This part carries a motor's power socket above the housing and encloses its leads, outdoors and against water jets. Take the socket's axis at the housing's flat top as datum. The socket has a 44.5 mm square flange, M3 screws on a 34.9 mm square that reach threads in the housing, and solder cups 13 mm below its seat, which may lie up to 45 mm high. Leads rise through a 33 x 20 mm slot centred 6.5 mm to the rear; an earth screw with an 8 mm wide lug sits 15.5 mm forward; two 4 mm dowels stand 3 mm high, 21 mm forward and 11.5 mm to either side. Gaskets 1 mm thick above and below must be squeezed to 0.8 mm. A plug may be pulled sideways with 100 N, 84 mm above the seat. Yearly need: 6,000.

A hollow box with a side pocket, 6,000 times a year, suits die casting in A380, with only the two gasket faces milled and the holes drilled.

The body is 44 mm square at the foot and 34 mm high. With the squeezed gaskets the socket sits 35.6 mm up, leaving 22.6 mm under its cups for the leads to spread. The bore is a rounded square, 37.5 mm across at the foot; its 15.5 mm corner radii leave metal for the screw holes.

The earth lug reaches 19.5 mm forward, past the bore's 18.75 mm, so I core a pocket to 22.5 mm. That would break through the 22 mm wall, hence the bulge, which keeps 3 mm of metal in front.

Round each screw a 5.5 mm land stands 0.8 mm proud on both faces. The screws therefore tighten metal on metal, and a pull on the plug does not work the gaskets loose. Two 4.2 mm blind holes take the dowels.

The model, in CadQuery:

```python
"""Pedestal. Z points up the socket's axis from the lower gasket face, 0.8 mm above the housing's top; -Y points forward."""

import cadquery as cq

DRAFT = 1
STOCK = 0.7  # on the machined faces of die castings
ROOT_R = 0.8
SOCKET_PITCH = 34.9
SOCKET_R = 4
GASKET_SET = 0.8
M3_CLEAR = 3.4
STOP_D = 5.5  # a land round each screw stands through the gasket, so that the screws tighten metal on metal
PEDESTAL_W, PEDESTAL_H = 44, 34
BULGE_W, BULGE_OUT, BULGE_H = 34, 3.5, 24
PEDESTAL_BORE, PEDESTAL_BORE_R = 37.5, 15.5  # at the foot: across flats, corner radius
PEDESTAL_DOWELS, DOWEL_DEPTH, DOWEL_CLEAR = [(11.5, -21), (-11.5, -21)], 3, 4.2  # under the bulge
EARTH_POCKET = (13, 22.5, 20)  # width, reach, height


def level(z):
    return cq.Workplane("XY", origin=(0, 0, z))


def square(width, radius):
    return cq.Sketch().rect(width, width).vertices().fillet(radius)


def box_outline(width, y0, y1, radius):
    return (
        cq.Sketch()
        .polygon([(-width / 2, y0), (width / 2, y0), (width / 2, y1), (-width / 2, y1), (-width / 2, y0)])
        .vertices()
        .fillet(radius)
    )


def pedestal_casting():
    width, reach, height = EARTH_POCKET
    front = -PEDESTAL_W / 2 - BULGE_OUT

    # the bulge, with its top sloping at 45 degrees
    slope_z = BULGE_H - 1
    above = (
        cq.Workplane("YZ")
        .polyline([(front, slope_z), (front + 30, slope_z + 30), (front, slope_z + 30)])
        .close()
        .extrude(BULGE_W, both=True)
    )
    bulge = level(-STOCK).placeSketch(box_outline(BULGE_W, front, 0, 2)).extrude(PEDESTAL_H, taper=DRAFT).cut(above)

    # the root of the bulge, on the front wall
    wall = -PEDESTAL_W / 2
    root = cq.selectors.BoxSelector(
        (-BULGE_W / 2 - 0.5, wall - 0.1, 1), (BULGE_W / 2 + 0.5, wall + 0.7, PEDESTAL_H - 4)
    )
    body = (
        level(-STOCK)
        .placeSketch(square(PEDESTAL_W, SOCKET_R))
        .extrude(PEDESTAL_H + 2 * STOCK, taper=DRAFT)
        .union(bulge)
        .edges(root)
        .fillet(ROOT_R)
    )

    bore = (
        level(-STOCK)
        .placeSketch(
            square(PEDESTAL_BORE, PEDESTAL_BORE_R),
            square(PEDESTAL_BORE - 2, PEDESTAL_BORE_R - 1).moved(cq.Location(cq.Vector(0, 0, PEDESTAL_H + 2 * STOCK))),
        )
        .loft(ruled=True)
    )
    pocket = level(-STOCK).placeSketch(box_outline(width, -reach, 0, 4)).extrude(height, taper=2.5)
    return body.cut(bore).cut(pocket)


def socket_pins(d):
    """Round pins or holes at the socket's screws, from gasket seat to gasket seat."""
    return (
        level(-GASKET_SET)
        .rarray(SOCKET_PITCH, SOCKET_PITCH, 2, 2)
        .circle(d / 2)
        .extrude(PEDESTAL_H + 2 * GASKET_SET)
    )


machined = level(0).box(100, 100, PEDESTAL_H, centered=(True, True, False))
dowel_holes = level(0).pushPoints(PEDESTAL_DOWELS).circle(DOWEL_CLEAR / 2).extrude(DOWEL_DEPTH)

result = (
    pedestal_casting()
    .intersect(machined)
    .union(socket_pins(STOP_D))
    .cut(socket_pins(M3_CLEAR))
    .cut(dowel_holes)
)
```
